Each end of a toy robot's drive shaft needs a crank to rock a leg. Datum: x outward from the gearbox's middle.

- Shaft: 3 mm hexagon steel bar, sawn, ending at x 17.5. It has no other bearings, so the cranks must carry it in the case.
- Case: 6.5 mm bore; its outer boss ends at x 16.3 on one side and 15.7 on the other.
- Inside, a clutch hub or its spring rests against the crank at x 12.2.
- Leg strut: x 19 to 22, with a slot 3.2 mm wide whose middle is 21 mm above the strut's pivot. It must swing about 8 degrees each way.
- The two cranks stand half a turn apart.
- Load: 70 rpm; up to 220 mN m on one crank if a child holds the leg at mid-swing.
- Quantity: 120,000 a year.

Swinging a slot 21 mm from its pivot by 8 degrees takes 21 × sin 8° = 2.9 mm, so the throw is 3 mm.

The crank is also the shaft's bearing. Its 6.4 mm hub runs in the case, and a shoulder at x 16.5 stays outside the boss. That calls for acetal, moulded in one piece with its pin.

The hexagon bore is 0.04 mm under size across the flats, and its corners are filled by 0.1 mm each, so the bar's edges cut in and hold the crank lengthwise. It is blind, closed by 1.2 mm, so no bar end shows or rubs on the strut. The hexagon also gives the half turn between the cranks, but a crank fits on it in six positions, so the second is pressed on with its pin held opposite the first.

The pin is 3 mm thick on an 11 mm disc that ends 0.3 mm short of the strut. At 220 mN m it sees 73 N, 1.8 mm from its root: 73 × 1.8 / 2.65 = 50 MPa, under acetal's yield of about 65. Its tip is tapered to find the slot.

Mid-swing is the mildest place to hold the leg. Nearer the end of the swing the force has less than 3 mm of lever: at 2.3 mm it is 220 / 2.3 = 96 N, and the pin reaches its yield. The strut bends and takes up some of this, but how much is open. So before the mould is cut, hold a leg at several places along its swing with 220 mN m on the crank. If the pin stays bent, it needs 4 mm, and the strut's slot 4.2 mm.

The model, in CadQuery:

```python
"""Crank. Its z runs outward from the hub's inner end, which lies at the brief's x 12.2; its own x points to the pin."""

import math
import cadquery as cq

CRANK_THROW = 3
LEG_X = 28
STRUT_X = -9
STRUT_T = 3
HEX_AF = 3
HEX_GRIP = 0.04
HEX_BITE = 0.2
LEVER_X = 10
LEVER_T = 2.2
CRANK_HUB_D = 6.4
CRANK_HUB_X = LEVER_X + LEVER_T
CRANK_D = 11
CRANK_PIN_D = 3
HEX_END = 17.5
HUB_SHOULDER_X = 16.5


def hex_bore(depth, af=HEX_AF - HEX_GRIP, bite=HEX_BITE):
    """For a hub on a hexagon shaft, with a lead-in at its mouth. With bite, its corners are filled."""
    corner = HEX_AF / math.sqrt(3)
    lead_in = (
        cq.Workplane("XZ")
        .polyline([(0, -1), (corner + 0.1, -1), (corner + 0.1, 0), (1.3, 0.7), (0, 0.7)])
        .close()
        .revolve(360, (0, 0), (0, 1))
    )
    bore = cq.Workplane("XY").polygon(6, 2 * af / math.sqrt(3)).extrude(depth)
    limit = cq.Workplane("XY").circle(corner - bite / 2).extrude(depth)
    return bore.intersect(limit).union(lead_in)


def journal(length):
    """The crank's hub, from inside the case's wall; its shoulder lies outside, over the case's boss."""
    return cq.Workplane("XY").circle(CRANK_HUB_D / 2).extrude(length).faces("<Z").edges().chamfer(0.3)


face = LEG_X + STRUT_X - 0.3 - CRANK_HUB_X
shoulder = HUB_SHOULDER_X - CRANK_HUB_X

disc = cq.Workplane("XY", origin=(0, 0, shoulder)).circle(CRANK_D / 2).extrude(face - shoulder)
pin = (
    cq.Workplane("XZ", origin=(CRANK_THROW, 0, 0))
    .polyline([
        (0, face - 1),
        (CRANK_PIN_D / 2, face - 1),
        (CRANK_PIN_D / 2, face + STRUT_T + 0.4),
        (CRANK_PIN_D / 2 - 0.6, face + STRUT_T + 1.2),
        (0, face + STRUT_T + 1.2),
    ])
    .close()
    .revolve(360, (0, 0), (0, 1))
)

result = journal(face - 1).union(disc).union(pin).cut(hex_bore(HEX_END - CRANK_HUB_X))
```
